- A lift table's deck rests on rollers at the tips of two arms. This part stops it from drifting sideways off them; one sits beside each arm.
- Datum: y outward from the arm's inner face, z down from the underside of the deck's beam.
- Beam: flat underside from y 7.5 outward.
- Roller rail under the beam: from y 15 outward.
- Arm tip: a 31 mm radius about an axle at z 55, which travels 284 mm along the beam.
- Play to the arm: about 3 mm.
- Side force: about 0.9 kN, with the loaded machine across an 8 degree slope.
- Outdoor grit.
- 120 a year.

The arm's tip never comes nearer to the beam than 24 mm, so the guide has to hang down past that. A 40 mm leg overlaps the tip by 16 mm, at every height of the table.

A 20 x 40 x 4 angle gives this leg and its fixing in one sawn piece. The short leg reaches outward over the arm to y 13. It lands on the beam's flat for welding and stops 2 mm before the rail. The long leg stands 3 mm inside the arm.

Cut to 360, it covers the axle's travel with more than 35 mm left at each end. With 0.9 kN at the tip, 28 mm below the short leg, about 60 mm of the long leg bends to some 160 MPa, which S235 takes.

The model, in build123d:

```python
"""Side guide. Here y 0 is the back of the long leg, at the brief's y -7; z points down, as in the brief."""

from build123d import *

SIDE_GUIDE = (20, 40, 4)
SIDE_GUIDE_L = 360


def contour(*corners):
    """A polygon; a corner's third number is its radius."""
    with BuildSketch() as sketch:
        Polygon(*[c[:2] for c in corners], align=None)
        for corner in corners:
            if len(corner) > 2:
                fillet(sketch.vertices().sort_by_distance(corner[:2])[0], corner[2])
    return sketch.sketch


def angle_section(size, plane):
    w, h, wall = size
    return plane * contour((0, 0), (w, 0), (w, wall), (wall, wall), (wall, h), (0, h))


with BuildPart() as guide:
    extrude(angle_section(SIDE_GUIDE, Plane.YZ), SIDE_GUIDE_L / 2, both=True)

result = guide.part
```
